Inside a robot's elbow, a crank passes the motion of the wrist's rods from one arm to the next. This part carries the crank and turns on the elbow axis. 800 a year.

Distances are along that axis from the arm's middle.
1. It turns inside a 60 mm bore. A fixed trunnion begins at 68 mm.
2. Its bearing, 25 × 52 × 20.6 mm, starts at 68.5 mm. The inner ring is bonded to this part with medium-strength bearing retainer, and is kept on by a 25 mm shaft circlip.
3. The crank's pin is 21 mm off the axis. It ends in a 13 mm square, tapped M6, from 55.8 to 62.5 mm. The square must not turn in this part.
4. Bearing rings and a shim on the pin end at 56 mm and must be clamped against this part.
5. Each rod pulls or pushes with up to 2.4 kN.
6. A fitter must be able to hold it from outside while the trunnion goes on.

Disc and journal are one turned piece of 42CrMo4, so that no joint between the two has to carry the crank's load, which acts off to one side. The disc is 59 mm across, 0.5 mm clear of the bore all round, and reaches from 56 to 67.5 mm, just short of the trunnion.

The crank's square presses into a 13 mm socket. A countersunk M6 screw from behind draws it home. The socket is 6.7 mm deep and the square stops 0.2 mm above its floor, so the screw clamps the pin's bearing rings against the disc's face.

The weak spot is outside the socket, where 2 mm of steel is left at the flat and about 1.6 mm at the corners. That calls for the strong steel.

The journal is ground to 24.98 mm and grooved for the circlip. An M6 thread in its end takes a handle for assembly.

The part in OpenSCAD (millimetres):

```openscad
// Link disc.

$fn = 96;
eps = 0.01;

LEAD_IN = 0.5;
PUSH = 0.01;
PITCH = 1;  // M6
CLEAR = 6.6;  // M6
DRILL_POINT = 140;

HUB_BORE = 60;
TRUNNION_END = 68;
LINK_SEAT = 68.5;
DISC_CLIP = LINK_SEAT + 20.6;
THROW = 21;  // from the elbow axis to the crank's pin, which lies on x
PIN_A = [THROW, 0];
LINK_T = 7;
GAP = 0.5;
LOWER_A = 48.5;
DISC_FACE = LOWER_A + LINK_T + GAP;
DISC_BACK = TRUNNION_END - GAP;
DISC_D = HUB_BORE - 1;
SQUARE = 13;
SQUARE_R = 1.8;
SQUARE_DEPTH = 6.7;

SHOULDER_D = 32;
SPIGOT_D = 25 - 2 * PUSH;
SPIGOT_END = 92.4;
CLIP_D = 23.9;
CLIP_W = 1.3;

TAP_D = 6;
TAP_DEPTH = 12;
SCREW_DEPTH = 11;
SINK_D = 15.6;

// Length of the drill's point.
function point(d) = d / 2 / tan(DRILL_POINT / 2);

// The turned disc with its spigot and the clip's groove.
module link_disc() {
    r = DISC_D / 2;
    spigot = SPIGOT_D / 2;
    rotate_extrude()
        polygon([
            [0, DISC_FACE],
            [r - LEAD_IN, DISC_FACE],
            [r, DISC_FACE + LEAD_IN],
            [r, DISC_BACK - LEAD_IN],
            [r - LEAD_IN, DISC_BACK],
            [SHOULDER_D / 2, DISC_BACK],
            [SHOULDER_D / 2, LINK_SEAT],
            [spigot, LINK_SEAT],
            [spigot, DISC_CLIP],
            [CLIP_D / 2, DISC_CLIP],
            [CLIP_D / 2, DISC_CLIP + CLIP_W],
            [spigot, DISC_CLIP + CLIP_W],
            [spigot, SPIGOT_END - LEAD_IN],
            [spigot - LEAD_IN, SPIGOT_END],
            [0, SPIGOT_END]
        ]);
}

// Tapped hole, sunk from z = 0, with its deeper pilot.
module tapped_hole(d, depth) {
    pilot = d - PITCH;
    deep = depth + 2 * PITCH;
    rotate_extrude()
        polygon([
            [0, -deep - point(pilot)],
            [pilot / 2, -deep],
            [pilot / 2, -depth],
            [d / 2, -depth],
            [d / 2, eps],
            [0, eps]
        ]);
}

// Countersunk hole, sunk from z = 0.
module sunk_hole(d, depth, sink) {
    rotate_extrude()
        polygon([
            [0, -depth - point(d)],
            [d / 2, -depth],
            [d / 2, (d - sink) / 2],
            [sink / 2, 0],
            [sink / 2, eps],
            [0, eps]
        ]);
}

module square_pocket() {
    translate([0, 0, -eps])
        linear_extrude(SQUARE_DEPTH + eps)
            offset(r = SQUARE_R)
                square(SQUARE - 2 * SQUARE_R, center = true);
}

difference() {
    link_disc();

    translate([PIN_A[0], PIN_A[1], LINK_SEAT])
        sunk_hole(CLEAR, SCREW_DEPTH, SINK_D);

    // for the handle that holds it while the trunnion goes on
    translate([0, 0, SPIGOT_END])
        tapped_hole(TAP_D, TAP_DEPTH);

    translate([PIN_A[0], PIN_A[1], DISC_FACE])
        square_pocket();
}
```
